Where the main deck of a transport cart meets the narrow rear deck that carries its push handle, one rail has to support both edges. All fore-and-aft places here count from the middle of the 1 mm gap between the two sheets. The rail spans 554 mm between the side members, which are 20 mm high and end 18.5 mm behind the gap; a plate under the rear deck begins 20.5 mm behind it. Four M5 screws come down through the rear deck, 10.5 mm behind the gap, at 121 and 270 mm either side of the middle. A 200 N push on the handle reaches these screws as about 800 N, level and forward. A crate adds up to 500 N downward, spread over 400 mm. Indoor use; 200 a year.

Two sheet edges and a row of screws need a broad bearing face, while the height is set by the side members. Flat S235 tube, 40 x 20 x 1.5, laid on its wide side, gives both. Its rear edge is level with the ends of the side members. The rear deck then rests on 18 mm of it and the main deck on 21 mm.

The wide section also suits the level push. Four screws with 200 N each make 32,600 N mm at mid-span; over about 1,680 mm³ that is 19 MPa. The crate makes 44,000 N mm downward, over about 1,120 mm³, or 40 MPa.

The four 7 mm holes for rivet nuts lie 12 mm behind the tube's centreline, in the top wall only. The outer ones keep 3.5 mm of wall to the sawn ends, which are welded to the side members.

CAD program (OpenSCAD, mm):

```openscad
// Rear rail.
// Own axes: x along the tube, y to the rear, z up; the origin is the middle of the tube, 1.5 mm ahead of the middle of the gap.
// REAR_RAIL_X and the first figure of each deck screw count forward from the middle of the cart.

$fn = 96;
eps = 0.01;

TUBE = 20;
TUBE_WALL = 1.5;
TUBE_R = 2;
FLAT_TUBE_W = 40;
SIDE_RAIL_Y = 287;
CROSS_L = 2 * SIDE_RAIL_Y - TUBE;
REAR_RAIL_X = -358;
RIVET_NUT_D = 7;
REAR_DECK_SCREWS = [for (y = [121, 270], s = [1, -1]) [-370, s * y]];

// Upright holes, from z down.
module drill_down(places, d, z, depth) {
    for (p = places)
        translate([p[0], p[1], z - depth])
            cylinder(d = d, h = depth + eps);
}

module rounded_rectangle(w, h, r) {
    offset(r = r)
        square([w - 2 * r, h - 2 * r], center = true);
}

module tube_section(w, h) {
    difference() {
        rounded_rectangle(w, h, TUBE_R);
        rounded_rectangle(w - 2 * TUBE_WALL, h - 2 * TUBE_WALL, TUBE_R - TUBE_WALL);
    }
}

module tube_along_x(length, w = TUBE) {
    rotate([90, 0, 90])
        linear_extrude(height = length, center = true)
            tube_section(w, TUBE);
}

REAR_RAIL_HOLES = [for (s = REAR_DECK_SCREWS) [s[1], REAR_RAIL_X - s[0]]];

difference() {
    tube_along_x(CROSS_L, FLAT_TUBE_W);
    drill_down(REAR_RAIL_HOLES, RIVET_NUT_D, TUBE / 2, TUBE / 2);
}
```
